- What it does: seals the joint between a spray gun's body and the disc in front of it, and keeps two air passages apart.
- Both faces are flat and machined. The body's face is 26 mm across. The disc's face is as wide, but has a 13.6 mm bore in the middle; from the bore a slot 5 mm wide runs over the main air hole, to 11.6 mm below the centre. A metal stop elsewhere fixes the gap at 0.8 mm.
- Positions from the centre, seen from the front with z up:
  - an M10 nozzle thread passes through the middle
  - main air, 5.1 mm hole, 9.1 mm below
  - fan air, 3.5 mm hole, 7 mm below and 6.3 mm to the side
  - a 2 mm dowel, 9.3 mm above
- Pressure is up to 8 bar. The gasket meets air and solvent gun wash.
- 30 a year, renewed at service.

Gun wash swells many rubbers; EPDM stands its ketones and alcohols, though not toluene, xylene or other hydrocarbons, so the gun needs a wash that is free of them. The gap is fixed, so the sheet's thickness alone sets the squeeze: 1 mm pressed to 0.8 is 20%, and nobody can overtighten it.

At thirty a year a punching die isn't worth making, so the outline is laser cut from sheet.

The rubber is narrowest beside the main air hole, but the seal is narrowest beside the fan air hole. A middle hole of 10.4 mm clears the nozzle's thread. With the main air hole cut at 4.9 mm, just under the drilling, the rubber is 1.45 mm wide on both sides of it, toward the middle and toward the rim. Between the two air holes it is 2.4 mm. Not all of this is pressed. The strip toward the middle lies over the disc's bore, but it has main air on both sides and nothing to seal. The body's 5.1 mm hole leaves 1.35 mm pressed toward the rim, and the slot leaves 2.05 mm toward the fan air hole. Least is left between the fan air hole, 9.42 mm from the centre, and the disc's bore, which is full of main air: 9.42 - 1.75 - 6.8 = 0.87 mm. Look there first if fan air blows with its valve shut. The dowel's hole is 2.2 mm; with the off-centre fan hole it shows at once if the gasket lies the wrong way round.

The part in CadQuery (millimetres):

```python
"""Head gasket, centred on the nozzle's axis. X points down, Y to the fan air hole's side and Z to the front."""

import cadquery as cq

COLLAR_D = 26
AIR_Z = -9.1
AIR_D = 5.1
HORN_AIR = (6.3, -7)  # the fan air hole: to the side, and up from the centre
DOWEL_Z = 9.3
GASKET_T = 1

result = cq.Workplane("XY").circle(COLLAR_D / 2).circle(5.2).extrude(GASKET_T)
for at, d in (((-AIR_Z, 0), AIR_D - 0.2), ((-HORN_AIR[1], HORN_AIR[0]), 3.5), ((-DOWEL_Z, 0), 2.2)):
    result = result.cut(cq.Workplane("XY").center(*at).circle(d / 2).extrude(GASKET_T))
```
